- Closes the open outer end of a robot arm's hub and hides the screws inside.
- Datum: the hub's outer face, on the shoulder axis.
- The hub has a 112 mm bore. Round it lie sixteen screw heads in 9.5 mm counterbores on a 132 mm circle, which must stay reachable.
- Inside the bore, a flat carrier face lies 4 mm below the datum. It has two M5 threads, 9 mm deep, opposite each other on a 99 mm circle.
- Eleven M6 cap heads on a 63 mm circle stand 6 mm up from that carrier face.
- No load but its own weight, on an arm that swings at up to 480 degrees/s in a dusty hall.
- 180 a year.

The counterbores begin at a diameter of 122.5 mm, so a 120 mm disc covers the bore and leaves every hub screw free. It is a plain round piece, turned from 6061 and anodised black.

A 3 mm spigot of 111.8 mm centres it in the bore and stops 1 mm short of the carrier, so the disc rests on the hub's face. The M6 heads reach 2 mm above that face. An 80 mm recess, 3 mm deep into the disc, clears them by 1 mm and leaves a 5 mm cover.

Two countersunk M5 screws hold it and leave the outside smooth. The rim has a 2 mm chamfer.

CAD program (CadQuery, mm):

```python
"""Hub disc."""

import cadquery as cq

EDGE = 0.5  # lead-in chamfer of turned edges and seats
BOND = 0.2  # on diameter; here the spigot's play in the bore, without glue
CLEARANCE = {3: 3.4, 4: 4.5, 5: 5.5, 6: 6.6, 8: 9}
SUNK_HEAD = {3: 6.72, 4: 8.96, 5: 11.2}
CARRIER_BOSS_D = 112
HUB_DISC_D, HUB_DISC_T, HUB_DISC_SPIGOT, HUB_DISC_PCD = 120, 8, 3, 99
HUB_DISC_ROOM_D = 80
HUB_DISC_ROOM = 3


def make_hub_disc():
    spigot = cq.Workplane("XY").circle((CARRIER_BOSS_D - BOND) / 2).extrude(-HUB_DISC_SPIGOT)
    room = (
        cq.Workplane("XY", origin=(0, 0, -HUB_DISC_SPIGOT))
        .circle(HUB_DISC_ROOM_D / 2)
        .extrude(HUB_DISC_SPIGOT + HUB_DISC_ROOM)
    )
    return (
        cq.Workplane("XY")
        .circle(HUB_DISC_D / 2)
        .extrude(HUB_DISC_T)
        .edges(">Z").chamfer(2)
        .edges("<Z").chamfer(EDGE)
        .union(spigot)
        .cut(room)
        .faces("<Z").edges().chamfer(EDGE)
        .faces(">Z").workplane(origin=(0, 0, HUB_DISC_T))
        .polarArray(HUB_DISC_PCD / 2, 45, 360, 2)
        .cskHole(CLEARANCE[5], SUNK_HEAD[5], 90)
    )


result = make_hub_disc()
```
